We need one pivot pin for eleven joints on an orchard platform: cylinder ends, chain wheels and a tow jaw. That makes 440 a year.

Measure from the outer face of the first lug. The lugs fill 0 to 12 mm and 38 to 50 mm, with holes of 20.1 to 20.25 mm. An eye or wheel 25 mm wide turns between them; the tightest bore is 20.0 mm.

The worst joint belongs to a cylinder that locks the front axle. It puts up to 41 kN across the pin. The cylinder ends swing slowly through small angles; the chain wheels make up to two slow turns.

The pin must not squeeze the lugs together when it is secured. It must come out with ordinary spanners after years of rain and mud.

At 41 kN each shear plane carries 20.5 kN, only 65 MPa on a 20 mm pin. Bending decides. Taking the force at the middle of each lug and spread over the eye, the moment is about 260 N·m, or 335 MPa. Structural steel S355 would be at its limit, so I use quenched and tempered 42CrMo4, turned from bar and zinc-plated against rust.

The shank is 19.95 mm, giving 0.05 play in the tightest bore. It is 50.3 mm long and ends in a shoulder. An M16 lock nut pulls up on that shoulder, not on the lugs, so 0.3 mm of end play remains on lugs that measure 50 mm over their outer faces. Plate thickness and welding can add more than that, and the nut would then squeeze the lugs. So measure every pair of lugs, also those on bought parts, and dress any that is over 50.2 mm. Between the nut's countersink and the shoulder's chamfer, the nut may bear on a ring only 0.8 mm wide, about 47 mm². The usual 200 N·m for M16 would load it to some 1,300 MPa and crush it. Tighten to 60 N·m, which gives about 400 MPa; the lock nut needs no more to stay put. The nut is 24 mm across flats and cannot pass the lug hole.

The threaded end is 23 mm long, enough for the full height of a lock nut, with a relief groove at the shoulder. The 32 mm head has two milled flats, 27 mm apart, to hold it while the nut turns.

CAD program (CadQuery, mm):

```python
"""Clevis pin. The outer face of the first lug is z = 0, and the brief's distances run from it toward -z."""

import cadquery as cq

SIDES = (-1, 1)
PIN_HEAD, PIN_PLAY, PIN_END_PLAY = 8, 0.05, 0.3
LUG_T = 12
LUG_GAP = 26

d, grip, thread, tail = 20, 2 * LUG_T + LUG_GAP, 16, 23
pitch = 2
pin_flats = 27


def pin_profile():
    """Head above z = 0, shank, thread relief and thread."""
    head, shank, end = d / 2 + 6, (d - PIN_PLAY) / 2, -grip - PIN_END_PLAY
    major, relief = thread / 2, 2 * pitch
    root, tip = major - 0.75 * pitch, end - tail
    return [(0, tip), (root, tip), (major, tip + major - root), (major, end - relief), (root, end - relief), (root, end),
            (shank - 0.5, end), (shank, end + 0.5), (shank, 0), (head, 0), (head, PIN_HEAD - 1), (head - 1, PIN_HEAD), (0, PIN_HEAD)]


pin = cq.Workplane("XZ").polyline(pin_profile()).close().revolve(360, (0, 0, 0), (0, 1, 0))

# spanner flats
flats = (
    cq.Workplane("XY")
    .workplane(offset=2)
    .pushPoints([(0, s * (pin_flats / 2 + d) / 2) for s in SIDES])
    .rect(2 * d, d - pin_flats / 2)
    .extrude(PIN_HEAD - 2)
)

result = pin.cut(flats)
```
